- Carries heat from the back of a round motor controller to the metal deck above it, and insulates the two.
- Gap between board and deck: 3.0 mm. Board 50 mm across; housing wall 24.6 mm from the axis at the deck.
- Datum: the motor's axis, x toward the middle contact pin.
- Turning in the gap: the motor shaft's clip, 9 mm across.
- The deck has a 16 mm hole in its middle; the motor's foot in it lies 0.5 mm deeper than the deck's face.
- Four screw heads, 5.7 mm across and 1.65 mm high, on a 25 mm circle at 45, 135, 225 and 315°.
- Three 2 mm contact pins at x = 19.5, y = −7.8, 0 and 7.8.
- Three bosses, 7 mm wide, with round ends centred on a 21 mm radius, run out to the wall at 60, 180 and 300°.
- Two supply wires are soldered through the board at x = −13.8 and −7.8, y = 9.5.
- Target: 1 K/W or less. It must not press hard on soldered parts.
- −10 to 40 °C outside; 12,000 a year.

A hard pad would bend the board before it touched everywhere. I choose a soft, ceramic-filled silicone sheet of 3 W/m K, 3.5 mm thick in two layers. The 3.0 mm gap squeezes it by a seventh, which takes up the tolerances.

At 46 mm across, less its openings, its upper face covers about 1,300 mm². The deck's middle hole takes 115 mm² of that, so about 1,200 mm² carries heat. Then 0.003 / (3 × 0.0012) gives about 0.8 K/W. The rim stays 1.6 mm off the housing's wall, so the squeezed sheet can spread.

The middle hole is 10.5 mm and clears the turning clip by 0.75 mm all round. Four 5.8 mm recesses, open toward the deck, fit round the screw heads and leave 1 mm of silicone below them. Holes right through would leave the heads bare, 1.35 mm from the board, and one supply joint lies right under the head at 135°: the pad wouldn't insulate it there. Before the board goes in, that wire's end must be cut to 0.5 mm or less on the board's back. It then squeezes the silicone under the head by 0.15 mm, about a seventh as elsewhere, and 0.85 mm of silicone stays between wire and head. The openings for pins and bosses run out through the rim: a closed hole round an outer pin would leave a web of only 0.25 mm, which would tear.

The four recesses are punched through a 2.5 mm sheet. This is rolled onto a 1 mm sheet, to which it sticks by its own tack, with no air left between them to hold back the heat. A steel-rule die then cuts the outline and the other openings through both in one stroke.

The model, in build123d:

```python
"""Thermal pad. Soft ceramic-filled silicone of 3 W/m K between the controller's back and the deck: 0.8 K/W."""

from math import cos, radians, sin
from build123d import *

MOTOR_TURN = 60  # the first boss's angle from x
ESC_SCREW_R = 21
PHASE_HOLES = [(19.5, y) for y in (-7.8, 0, 7.8)]
PAD_D, PAD_BORE, PAD_T = 46, 10.5, 3.5
PAD_SKIN = 1  # the lower sheet, which insulates the board from the screw heads
MOTOR_PCD = 25
ADD = Mode.ADD
CUT = Mode.SUBTRACT
ON_BASE = (Align.CENTER, Align.CENTER, Align.MIN)


def spun(point, angle):
    x, y, a = point[0], point[1], radians(angle)
    return (x * cos(a) - y * sin(a), x * sin(a) + y * cos(a))


def circle_of(radius, count, start=0):
    return [spun((radius, 0), start + 360 * k / count) for k in range(count)]


def discs(d, centres=((0, 0),)):
    with BuildSketch() as sketch:
        with Locations(*centres):
            Circle(d / 2)
    return sketch.sketch


def bar(a, b, width):
    """A slot shape from a to b."""
    run = Vector(b) - Vector(a)
    with BuildSketch() as sketch:
        with Locations((Vector(a) + Vector(b)) / 2):
            SlotCenterToCenter(run.length, width, rotation=Vector(1, 0).get_signed_angle(run, Vector(0, 0, 1)))
    return sketch.sketch


def prism(sketch, start, end, plane=Plane.XY, mode=ADD):
    return extrude(plane.offset(start) * sketch, end - start, dir=plane.z_dir, mode=mode)


def holes(d, centres, start, end, plane=Plane.XY):
    prism(discs(d, centres), start, end, plane, CUT)


MOTOR_SCREWS = circle_of(MOTOR_PCD / 2, 4, 45)

with BuildPart() as pad:
    Cylinder(PAD_D / 2, PAD_T, align=ON_BASE)
    Hole(PAD_BORE / 2)
    holes(5.8, MOTOR_SCREWS, PAD_SKIN, PAD_T)  # recesses, open toward the deck
    for places, width in ((PHASE_HOLES, 3.5), (circle_of(ESC_SCREW_R, 3, MOTOR_TURN), 7.6)):
        for x, y in places:
            prism(bar((x, y), (2 * x, 2 * y), width), 0, PAD_T, mode=CUT)

result = pad.part
```
